This part holds a loose M6 nut behind a rack rail, keeps it from turning and snaps by hand into the rail's 9.5 mm square hole. Measured from the hole's axis and the rail's rear face, the rail is 2.8 to 3.2 mm thick, the next hole is 12.7 mm above, and the part may take up 15 mm of width and 7 mm of depth behind; in front, 1 mm may stand proud. The nut is 11 mm square and 4.2 mm thick, its rear chamfered outside a 9.5 mm circle, and needs 0.3 mm of float each way and 1 mm along the axis; the M6 screw runs out through the rear. The screw clamps nut to rail with 4,000 N through this part and may first push the nut rearward with 100 N. A pinch of 40 N must release it. It lives in damp lorries, 2,000,000 are needed a year, and sheet bends need an inside radius of 1.5 thicknesses.

It must be a spring to the fingers and a box to the nut, so it is one cross of 0.35 mm C45 strip, folded soft in a progressive die, then hardened, tempered, zinc plated and baked straight afterwards, since hydrogen from the plating bath can crack a hardened spring. The base is 12.3 mm square: the nut, its float and two strip thicknesses. Two 3 mm flaps go above and below, 12.5 mm over their tips, inside the hole pitch. The legs stand at the sides, where their 13.0 mm fits.

Each leg turns in as a shoulder that the nut clamps to the rail. A neck flared by 14 degrees then presses on the hole's front edge and draws the shoulder up. Its foot, 8.6 mm wide, keys the cage against turning. The flat hook reaches 1.05 mm past the hole's edge, so 7.5 degrees of squeeze frees it. Rounded reliefs of 0.75 mm keep the corners between legs and flaps from tearing. The 7 mm rear hole leaves 0.5 mm a side round the screw, more than the 0.3 mm of float.

The model, in OpenSCAD:

```openscad
// Cage. The base lies on z = 0 and the legs rise along the thread's axis.

$fn = 96;

RAIL_HOLE = 9.5; // square hole of a 19-inch rail to EIA-310
PANEL = 3;
NUT_THICK = 4.2;
STRIP = 0.35;
BEND_R = 1.5 * STRIP;
BASE = 12.3; // square, over the roots of legs and flaps
BASE_HOLE = 7;
RELIEF_R = 0.75;
CORNER_R = 0.2;
FLAP_W = 9;
FLAP_DEPTH = 3;
FLAP_LEAN = 2; // 12.5 over the flaps, for the rail's closest hole pitch of 12.7
LEG_W = 9;
LEG_LEAN = 4; // the shoulder is square to the leg; hole and screw draw the leg upright, and the shoulder then lies flat
END_PLAY = 1; // of the nut, between base and shoulders
NECK_LEAN = LEG_LEAN + 10; // flared, so that the necks draw the shoulders against the rail
SHOULDER_W = 8.6; // leg and neck taper; the neck's foot is as wide as the shoulder, and keys the cage in the hole
HOOK_W = 6.4;
PRELOAD = 0.2; // each free neck stands this far past the hole's front edge, and still presses in a 2.4 panel
HOOK_PLAY = 0.25; // the flat hooks clear the panel by this, so that they snap over a thick or coated one; the equipment's ear presses them down on it
HOOK_REACH = 1.05;
HOOK_CLIP = 0.2;
eps = 0.01;

// A run that rises by height and leans outward by angle.
function leaning(angle, height) = [height * tan(angle), height];

SHOULDER_Z = 2 * STRIP + NUT_THICK + END_PLAY; // the back of the rail; once fitted, the shoulder's flat reaches past the hole's edge
CENTRE = [0, 0];
ROOT = [BASE / 2, 0];
FLAP_TIP = ROOT + leaning(FLAP_LEAN, FLAP_DEPTH);
GRIP = [RAIL_HOLE / 2 + PRELOAD, SHOULDER_Z + PANEL];
NECK_ROOT = GRIP - leaning(NECK_LEAN, PANEL);
leg_way = [sin(LEG_LEAN), cos(LEG_LEAN)];
KNEE = ROOT + ((NECK_ROOT - ROOT) * leg_way) * leg_way;
HOOK_ROOT = GRIP + leaning(NECK_LEAN, HOOK_PLAY);
HOOK_TIP = [RAIL_HOLE / 2 + HOOK_REACH, HOOK_ROOT.y];

outer_r = BEND_R + STRIP;
top = HOOK_TIP.y + STRIP;
taper_lean = atan2((SHOULDER_W - HOOK_W) / 2, top - SHOULDER_Z - BEND_R);

// Unit vector to the left of a run that heads along angle way.
function left(way) = [-sin(way), cos(way)];

// Arc around a corner, at a depth below the strip's outer face.
function bend(corner, way_in, way_out, radius, depth) =
    let (
        turn = way_out - way_in,
        r = sign(turn) * radius, // negative for a turn to the right
        setback = r * tan(turn / 2),
        centre = corner - setback * [cos(way_in), sin(way_in)] + r * left(way_in),
        steps = ceil(abs(turn) / 360 * $fn)
    )
    [for (i = [0:steps]) centre - (r - depth) * left(way_in + turn * i / steps)];

// One face of the strip, from end to end.
function strip_face(corners, radii, depth) =
    let (
        last = len(corners) - 1,
        ways = [for (i = [0:last - 1])
            let (run = corners[i + 1] - corners[i]) atan2(run.y, run.x)]
    )
    [
        corners[0] + depth * left(ways[0]),
        for (i = [1:last - 1])
            each bend(corners[i], ways[i - 1], ways[i], radii[i - 1], depth),
        corners[last] + depth * left(ways[last - 1])
    ];

// The strip's section, from the corners of its outer face.
module folded_strip(corners, radii) {
    outer = strip_face(corners, radii, 0);
    inner = strip_face(corners, radii, STRIP);
    polygon(concat(outer, [for (i = [len(inner) - 1:-1:0]) inner[i]]));
}

module mirrored(axis) {
    children();
    mirror(axis) children();
}

// Base, leg, shoulder, neck and hook
module arm() {
    difference() {
        rotate([90, 0, 0])
            linear_extrude(LEG_W, center = true)
                folded_strip(
                    [CENTRE, ROOT, KNEE, NECK_ROOT, HOOK_ROOT, HOOK_TIP],
                    [outer_r, outer_r, BEND_R, BEND_R]
                );

        // Tapered edges, and the hook's clipped corners
        mirrored([0, 1, 0]) {
            rotate([90, 0, 90])
                linear_extrude(BASE)
                    polygon([
                        [LEG_W / 2, outer_r],
                        [LEG_W / 2 + eps, outer_r],
                        [LEG_W / 2 + eps, top + eps],
                        [HOOK_W / 2, top + eps],
                        [HOOK_W / 2, top],
                        [SHOULDER_W / 2, SHOULDER_Z + BEND_R]
                    ]);
            translate([HOOK_TIP.x, HOOK_W / 2, top])
                rotate([taper_lean, 0, 0])
                    cylinder(r = HOOK_CLIP, h = 4 * STRIP, center = true, $fn = 4);
        }
    }
}

// Flaps with blunt corners
module flap() {
    difference() {
        rotate([90, 0, 90])
            linear_extrude(FLAP_W, center = true)
                folded_strip([CENTRE, ROOT, FLAP_TIP], [outer_r]);

        mirrored([1, 0, 0])
            translate([0, FLAP_TIP.x, FLAP_TIP.y])
                rotate([90 - FLAP_LEAN, 0, 0])
                    linear_extrude(4 * STRIP, center = true)
                        translate([FLAP_W / 2 - CORNER_R, -CORNER_R])
                            difference() {
                                square(CORNER_R + eps);
                                circle(CORNER_R);
                            }
    }
}

// Corner reliefs and the screw's hole
module cage() {
    difference() {
        union() {
            mirrored([1, 0, 0]) arm();
            mirrored([0, 1, 0]) flap();
            linear_extrude(STRIP)
                offset(r = -RELIEF_R) offset(delta = RELIEF_R) {
                    square([FLAP_W + 2 * RELIEF_R, LEG_W], center = true);
                    square([FLAP_W, LEG_W + 2 * RELIEF_R], center = true);
                }
        }
        translate([0, 0, -eps])
            cylinder(d = BASE_HOLE, h = STRIP + 2 * eps);
    }
}

cage();
```
